- Post that holds a quadcopter's roof plate above its arm clamp, one near each corner.
- Distance between the two plates: 26 mm.
- An M3 screw enters 4.5 mm from below and also clamps an arm. Another enters 6 mm from above and holds the roof.
- The roof is taken off for service, so the upper thread is used often.
- Propeller tips sweep past 6.1 mm from the post's axis.
- The post is screwed on by hand before the lower screw is tightened.
- The roof weighs 20 g with its radio parts and sees 73 m/s²; the craft also lands upside down.
- Outdoor use; 4,000 a year.

A round post, turned from 6061 bar, is enough here. In flight the four share only 0.02 × 73 = 1.5 N, so the threads set the size.

At 5 mm diameter there is 1 mm of wall round an M3 thread, and the propeller tips still pass with 3.6 mm to spare. Each end is tapped 7.5 mm deep in a hole drilled to 10 mm, so neither screw bottoms before it clamps. That leaves 6 mm solid in the middle.

The length is 26 mm, with both faces square to the axis and a 0.2 mm chamfer so that no burr digs into the plates. The outside is knurled, which gives fingers a grip while the lower screw is driven. Anodising protects it outdoors.

CAD program (CadQuery, mm):

```python
"""Standoff. Knurled over its length, tapped M3 at both ends."""

import cadquery as cq

POST_L = 26
POST_D = 5
POST_CHAMFER = 0.2
POST_THREAD = 7.5
POST_DRILLED = 10

post = (
    cq.Workplane("XY")
    .circle(POST_D / 2)
    .extrude(POST_L)
    .edges("%CIRCLE")
    .chamfer(POST_CHAMFER)
)
for end in (">Z", "<Z"):
    post = (
        post.faces(end).workplane().hole(3, POST_THREAD)
        .faces(end).workplane().hole(2.5, POST_DRILLED)
    )

result = post
```
